Needed: 1,600 a year of a small piston for an air gripper. Two sit back to back in one open-ended cylinder, and air let in between them drives them apart. Distances run from the cylinder's middle.

- Cylinder: anodised aluminium, 20 mm bore.
- Seal: a bought lip ring, 20 x 14 x 2.55 mm, lips toward the middle. It must stay inside 12.5 mm over the whole travel.
- Outer end: at 9.7 mm at rest and 15.5 mm at full travel. A rounded lever, 12 mm wide, bears on it within 2 mm of the centre with up to 220 N and slides a little across it.
- Air enters through a 3.2 mm hole in the cylinder wall, at the middle. It must reach both pistons at rest.
- Up to 50 °C, greased at assembly only.

Acetal slides on anodised aluminium with little grease and turns cleanly from rod, so the piston needs no separate guide ring or wear pad. It grows more than the cylinder when warm: about 0.05 mm in diameter from 20 to 50 °C. I make it 19.8 mm, which leaves play at the hot end.

Its length is 9.5 mm, so two at rest stay about 0.3 mm apart. An 8 mm boss, 0.8 mm high, stands on the inner end. Around the bosses the faces are 1.9 mm apart, and the air gets in there.

The seal groove is 14 mm in diameter and 2.8 mm wide, close to the inner end. At full travel its outer edge is 11.1 mm from the middle, inside the 12.5 mm limit. The 4.4 mm of solid acetal outside the groove backs the flat face that the lever pushes on.

CAD program (CadQuery, mm):

```python
"""Piston, z pointing outward along the cylinder. z = 0 is the boss's end, at rest 0.17 mm from the cylinder's middle."""

import cadquery as cq

BORE_D = 20
PISTON_D, PISTON_L, PISTON_CHAMFER = BORE_D - 0.2, 9.5, 0.4  # runs free to 60 C
BOSS_D, BOSS_H = 8, 0.8
GROOVE_D, GROOVE_W, GROOVE_Z = 14, 2.8, 2.3  # groove for a 20 x 14 x 2.55 lip ring

piston = (
    cq.Workplane("XY", origin=(0, 0, BOSS_H))
    .circle(PISTON_D / 2)
    .extrude(PISTON_L - BOSS_H)
    .faces("<Z or >Z")
    .edges()
    .chamfer(PISTON_CHAMFER)
)
boss = cq.Workplane("XY").circle(BOSS_D / 2).extrude(BOSS_H)
groove = (
    cq.Workplane("XY", origin=(0, 0, GROOVE_Z))
    .circle(BORE_D / 2)
    .circle(GROOVE_D / 2)
    .extrude(GROOVE_W)
)

result = piston.union(boss).cut(groove)
```
